Two leak sumps lie side by side in a solvent cabinet, and a pipe lets a large spill in one run over into the other. This part closes the end of a sump where the two face each other; each sump has one.

- Datum: the underside of the sump's gutter, and the middle of its depth.
- The sump is an open-ended trough of 2 mm stainless sheet, 1,160 mm deep from front to rear and 148 high outside.
- The pipe is straight, 42.4 outside and 38.4 bore, and is sealed to both of these ends.
- Between the two ends run two frame rails. One lies below the datum, the other starts 115 above it; the pipe passes between them.
- A small spill should stay in its own sump, where a leak switch reports it.
- Liquid may stand 146 deep: 1.5 kPa at the bottom.
- It is NMP.
- 80 a year.

Each plate has to seal a trough's end and hold the overflow pipe at a useful height. A flat blank of 1,160 x 148 mm covers the trough's whole outline, so one seam weld closes it and nothing needs folding. It is laser-cut from 2 mm 304 stainless, the same thickness as the trough, and NMP doesn't attack it.

The pipe's hole is centred 85 mm up. The pipe's top then stands at 106, about 9 below the upper rail. The bottom of its bore is at 66, so liquid must stand about 64 deep in the gutter before it crosses. Smaller spills stay where they began.

The hole is 42.6 for a 42.4 pipe, a gap of 0.1 all round that a weld closes easily. It lies at mid-length, so the same plate fits both sumps.

Liquid hardly loads the plate. Even if only its lower edge held it, 146 mm of NMP would bend it to about 8 MPa.

CAD program (CadQuery, mm):

```python
"""Inner sump end. The origin is at the middle of the plate, 74 above the underside of the gutter; y points up."""

import cadquery as cq

BASE = 100
DEPTH = 1250
TUBE = 40
SHEET = 2
REAR = DEPTH - TUBE
INSIDE = SHEET + TUBE
FLOOR = BASE + TUBE
INNER_D = REAR - INSIDE
FIT = 4  # on each side of a weldment that is lowered into the frame; lapped strips close the gap
SUMP_H = 148
SUMP_D = INNER_D - 2 * FIT
OVERFLOW_D, OVERFLOW_Z = 42.4, 225  # a pipe joins the two sumps


result = (
    cq.Workplane("XY")
    .rect(SUMP_D, SUMP_H)
    .moveTo(0, OVERFLOW_Z - FLOOR - SUMP_H / 2)
    .circle((OVERFLOW_D + 0.2) / 2)
    .extrude(SHEET)
)
```
